Splashed coolant, oil mist and dust must stay out of the joint between a servo motor's rear shield and its plastic encoder cover. Four round stops of 5 mm diameter on the cover, 34.8 mm to either side of the motor's axis and 20.6 mm above and below it, hold the two faces 0.8 mm apart, and the cover's M3 screws pass through them. The shield has a round rim of 71.6 mm, 3 mm high, inside the joint, and four screw heads sunk in 6 mm holes at the same distances with the axes exchanged, which must be sealed too; the cover's edge is 78.2 mm square, with its corners cut back to 25.1 mm from both centre lines and rounded inward by 6.9 mm. The cover presses on the seal with a wall only 2.2 mm thick, which widens at its screws to reach 3.8 mm from their centres toward the inside. One seal goes into each of 2,000 motors a year.

The gap is fixed at 0.8 mm, so a 1 mm sheet is squeezed by 20% however hard the screws are pulled. NBR stands oil and coolant, and a flat shape can be die cut from sheet without a mould.

The hole is 72 mm and drops over the 71.6 mm rim, which centres the gasket during assembly. The outline follows the cover's edge 0.1 mm further in, but a thin line of rubber still shows outside: squeezed, it swells outward by about 0.26 mm, and the play in the hole lets it sit up to 0.2 mm to one side.

Four holes of 5.4 mm clear the stops. The rubber is left whole over the shield's own screws, and the strip squeezed outside their sinks keeps coolant from the joint out of them. It does not close the sinks toward the encoder, as the cover's wall does not press it there; whatever might creep up along these screws must be stopped by the liquid gasket between the motor's frame and the shield.

The rubber is 3 mm wide at the middle of each side and about 2.2 mm at the cut-back corners. Beside the stops, about 1.7 mm remains toward the inside and 1.5 mm toward the outside. Not all of this is squeezed: the cover's wall presses 2.1 mm of it along the sides and at the cut-back corners, and only 1.1 mm on the inside of the stops. That 1.1 mm is all the rubber there is against coolant that runs down a cover screw, so these screws go in with sealant. Against coolant from the outer edge, the seal is narrowest at the shield's screws, where only 1.2 mm of metal backs the rubber outside each sink.

The part in CadQuery (millimetres):

```python
"""Motor gasket."""

import math
import cadquery as cq

MOTOR_SQUARE = 80
MOTOR_FLANGE_T = 8
RELIEF, RELIEF_R, LOBE_R = 26, 6, 1.8  # the corners are cut back for the mounting screws
SHIELD_Z = 92
DRAFT = 0.55
FRAME_L = SHIELD_Z  # metal on metal, sealed with liquid gasket
GASKET_T = 1
STOP_D = 5
FRAME_TAPER = (FRAME_L - MOTOR_FLANGE_T) * math.tan(math.radians(DRAFT))
TIE_FAR, TIE_NEAR = 34.8, 20.6
COVER_SCREWS = [(a * TIE_FAR, b * TIE_NEAR) for a in (1, -1) for b in (1, -1)]
SHIELD_RIM_D = 71.6


def motor_outline(inset, thickness):
    """The section of the motor's body, so far inside that at the flange."""
    length, width = MOTOR_SQUARE - 2 * inset, 2 * (RELIEF - inset)
    return (
        cq.Workplane("XY")
        .rect(length, width)
        .extrude(thickness)
        .union(cq.Workplane("XY").rect(width, length).extrude(thickness))
        .edges("|Z")
        .filter(lambda e: abs(abs(e.Center().x) - abs(e.Center().y)) < 1)
        .fillet(RELIEF_R + inset)
        .edges("|Z")
        .filter(lambda e: max(abs(e.Center().x), abs(e.Center().y)) > length / 2 - 0.1)
        .fillet(LOBE_R - inset)
    )


COVER_INSET = FRAME_TAPER + 0.1
GASKET_HOLE_D, GASKET_EYE_D = SHIELD_RIM_D + 0.4, STOP_D + 0.4

result = (
    motor_outline(COVER_INSET + 0.1, GASKET_T)
    .faces(">Z")
    .workplane(origin=(0, 0, 0))
    .hole(GASKET_HOLE_D)
    .pushPoints(COVER_SCREWS)
    .hole(GASKET_EYE_D)
)
```
